- Upright side member of a low factory vehicle. It carries the right-hand covers and the edge of the top plate, and the vehicle is slung from it.
- Datum: floor, vehicle centre; x right, y forward, z up (mm).
- Stands on the steel floor plate, top at z 35. Covers' inner face at x 343.5; top plate's underside at z 340.
- Cover screws M4, put in from outside, at y −293 (z 40, 129, 225, 321), −268 (40, 192), −93 (321), 274 (40, 173), 294 (40, 109, 173, 242, 319).
- Top plate screws M4 at x 325, y −240, 0 and 240.
- M8 lifting eyes at x 325, y −270 and 170; up to 0.8 kN each.
- A scanner looks out sideways between z 188 and 230, forward of y 185. Its bay's plates reach x 338.5 there.
- The turning deck needs a radius of 300 free.
- Indoors; 200 a year.

The covers can only be reached from outside, so this member has to hold the threads itself. 4 mm S235 takes an M4 tap with more than five turns and welds straight to the floor plate. It also leaves 1 mm to the scanner bay's plates.

One bend at the top makes a 30 mm inward flange. It stiffens the long edge, takes the top plate's screws, and has two 10.5 mm holes for M8 weld nuts under the lifting eyes. At 0.8 kN, acting 14.5 mm from the wall, a 40 mm strip of flange sees about 110 MPa, under half of yield.

The wall is 600 mm long, which just covers the outermost screws at y −293 and 294. A slot open at the front, z 187 to 231, clears the scanner's view by 1 mm above and below. Four windows with 15 mm corners take out about 3 kg. The laser cuts outline, slot and windows in the flat; the screw holes are drilled and tapped in a jig.

CAD program (build123d, mm):

```python
"""Right frame."""

from build123d import *

WIDTH = 690
LENGTH = 890
SKIN = 1.5
SKIN_TOP = 340
SLOT_LOW, SLOT_TOP = 188, 230  # the scanner's slot round the nose
SLOT_END_Y = 185
HEM_Z = 40
SIDE_SCREWS = [(-293, 321), (-293, 225), (-268, 192), (-293, 129), (-93, 321), (274, 173), (-293, HEM_Z), (-268, HEM_Z), (274, HEM_Z)]  # y, z
NOSE_SCREWS, VISOR_SCREWS = [(294, 173), (294, 109), (294, HEM_Z)], [(294, 242), (294, 319)]
TOP_SCREW_INSET = 20
SLING_YS = (-270, 170)
BASE_Z, BASE_T = 27, 8
BASE_TOP = BASE_Z + BASE_T
FRAME_T, FRAME_FLANGE, FRAME_HALF = 4, 30, 300
FRAME_WINDOWS = [(-248, 52, -135, 295), (-110, 60, 158, 295), (185, 60, 258, 160), (185, 255, 272, 305)]  # y, z, y, z
FRAME_TOP_YS = (-240, 0, 240)
WELD_NUT_HOLE = 10.5
SIDES = (-1, 1)
X, Y, Z = Vector(1, 0, 0), Vector(0, 1, 0), Vector(0, 0, 1)


def aim(point, axis=Z, x_dir=None):
    """The place at point whose z points along axis."""
    return Location(Plane(point, x_dir or (Y if abs(Vector(axis).X) > 0.99 else X - Vector(axis) * Vector(axis).X), axis))


def at_height(points, z, axis=Z):
    return [aim((x, y, z), axis) for x, y in points]


def on_side(side, points, out=0):
    """Places on the vehicle's flank, looking outward."""
    return [aim((side * (WIDTH / 2 + out), y, z), side * X) for y, z in points]


def holes(places, diameter, depth):
    with Locations(*places):
        Cylinder(diameter / 2, 2 * depth, mode=Mode.SUBTRACT)


def bent(points, thickness, radius):
    """The section of a bent strip, from the corners of its middle line and its inside radius."""
    with BuildSketch() as section:
        with BuildLine() as middle:
            FilletPolyline(*points, radius=radius + thickness / 2)
        trace(middle.line, thickness)
    return section.sketch


SLING_POINTS = [(s * (WIDTH / 2 - TOP_SCREW_INSET), y) for s in SIDES for y in SLING_YS]
side = 1

x, z = WIDTH / 2 - SKIN - FRAME_T / 2, SKIN_TOP - FRAME_T / 2
with BuildPart() as frame:
    extrude(Plane.XZ * bent([(x, BASE_TOP), (x, z), (WIDTH / 2 - SKIN - FRAME_FLANGE, z)], FRAME_T, FRAME_T), FRAME_HALF, both=True)
    with BuildSketch(Plane.YZ):
        for y0, z0, y1, z1 in [*FRAME_WINDOWS, (SLOT_END_Y - 4, SLOT_LOW - 1, LENGTH, SLOT_TOP + 1)]:
            with Locations(((y0 + y1) / 2, (z0 + z1) / 2)):
                RectangleRounded(y1 - y0, z1 - z0, 4 if y1 == LENGTH else 15)
    extrude(amount=WIDTH, mode=Mode.SUBTRACT)
    holes(on_side(1, SIDE_SCREWS + NOSE_SCREWS + VISOR_SCREWS), 4, SKIN + FRAME_T)
    holes(at_height([(WIDTH / 2 - TOP_SCREW_INSET, y) for y in FRAME_TOP_YS], z), 4, FRAME_T)
    holes(at_height(SLING_POINTS[2:], z), WELD_NUT_HOLE, FRAME_T)
    if side < 0:
        mirror(about=Plane.YZ, mode=Mode.REPLACE)

result = frame.part
```
